A winch shaft lies across the rear of a robot, with a bearing near each end. This part holds one bearing above the chassis.

Datum: the shaft's axis, and the face against which the bearing's flange lies; depth counts outwards from that face.
- Bearing: pressed two-bolt flange housing for a 12 mm shaft, for M6 bolts 63.5 mm apart, level with the axis. Its 4 mm flange stays inboard. Its cup enters 9 mm and needs a 49 mm mouth, but is under 44 mm across beyond 4 mm depth.
- The shaft runs on to 17 mm depth.
- It stands on two 15 mm square posts, tops 35 mm below the axis, 29 mm before and behind it, centred at 10.5 mm depth, each with an M4 thread in its top.
- Room: 44 mm ahead, 42 mm behind, 30 mm deep.
- Load: 660 N forwards at winch stall.
- It comes off upwards, together with the shaft. Two a year.

The posts need a deep foot while the bearing needs only a thin wall, so the block is 80 x 68 x 18 mm outside and mostly hollow. It is milled from 6061-T6 plate. A pocket 12 mm deep leaves a 6 mm web and a 4 mm rim, about a third of the solid block's mass.

The web gives each M6 flange bolt 6 mm of thread. A 49 mm seat, 4 mm deep, takes the mouth of the cup, and a 44 mm opening behind it lets cup and shaft through. The opening continues down to 28 mm below the axis.

The pull of 660 N, 35 mm above the posts, tips the block with 23 N m. Across 58 mm that is 400 N in one M4 screw, which is modest. Those screws sit inside the pocket on the lower rim. Two 8 mm holes in the upper rim let a straight driver reach them, so block and shaft lift off together. Pocket corners are 3.2 mm to suit the cutter.

The part in FreeCAD (millimetres):

```python
"""Shaft support. Its origin is the shaft's axis in the inner face, its y is up, and the pocket opens to +z."""

import FreeCAD as App
import Part
from FreeCAD import Vector

CLEAR = {3: 3.4, 4: 4.5, 5: 5.5, 6: 6.6}  # clearance holes, ISO 273 medium
DRIVER_WAY = 8  # lets a straight driver through to a screw
WINCH_Z = 292
SUPPORT, SUPPORT_LOW, SUPPORT_RIM, SUPPORT_WEB, SUPPORT_CORNER = (80, 18, 68), 257, 4, 6, 3.2
WINDOW, WINDOW_LOW = 44, 264
FLANGE_SEAT = (49, 4)  # the mounting hole that the housing's cup asks for
FLANGE_BOLT = 63.5 / 2
STUB, STUB_X = 15, 29
Y = Vector(0, 1, 0)
Z = Vector(0, 0, 1)


def holes(shape, d, depth, way, *points):
    """Drills the shape from each point along way."""
    for point in points:
        shape = shape.cut(Part.makeCylinder(d / 2, depth, Vector(*point), way))
    return shape


def support_window():
    r, bottom = WINDOW / 2, WINDOW_LOW - WINCH_Z
    left, right = Vector(-r, 0, 0), Vector(r, 0, 0)
    sides = Part.makePolygon([left, Vector(-r, bottom, 0), Vector(r, bottom, 0), right])
    arc = Part.Arc(right, Vector(0, r, 0), left).toShape()
    window = Part.Face(Part.Wire(sides.Edges + [arc])).extrude(Z * SUPPORT_WEB)
    corners = [e for e in window.Edges if e.BoundBox.ZLength > 1 and e.CenterOfMass.y < bottom + 0.1]
    return window.makeFillet(SUPPORT_CORNER, corners)


w, t, h = SUPPORT
low = SUPPORT_LOW - WINCH_Z
part = Part.makeBox(w, h, t, Vector(-w / 2, low, 0))

pocket = Part.makeBox(
    w - 2 * SUPPORT_RIM,
    h - 2 * SUPPORT_RIM,
    t,
    Vector(-w / 2 + SUPPORT_RIM, low + SUPPORT_RIM, SUPPORT_WEB),
)
pocket = pocket.makeFillet(SUPPORT_CORNER, [e for e in pocket.Edges if e.BoundBox.ZLength > 1])
part = part.cut(pocket)
part = part.cut(support_window())
part = part.cut(Part.makeCylinder(FLANGE_SEAT[0] / 2, FLANGE_SEAT[1]))
part = holes(part, 6, SUPPORT_WEB, -Z, *((k * FLANGE_BOLT, 0, SUPPORT_WEB) for k in (-1, 1)))
part = holes(part, CLEAR[4], SUPPORT_RIM, Y, *((k * STUB_X, low, t - STUB / 2) for k in (-1, 1)))
part = holes(part, DRIVER_WAY, SUPPORT_RIM, -Y, *((k * STUB_X, low + h, t - STUB / 2) for k in (-1, 1)))  # for a straight driver

result = part
Part.show(result)
```
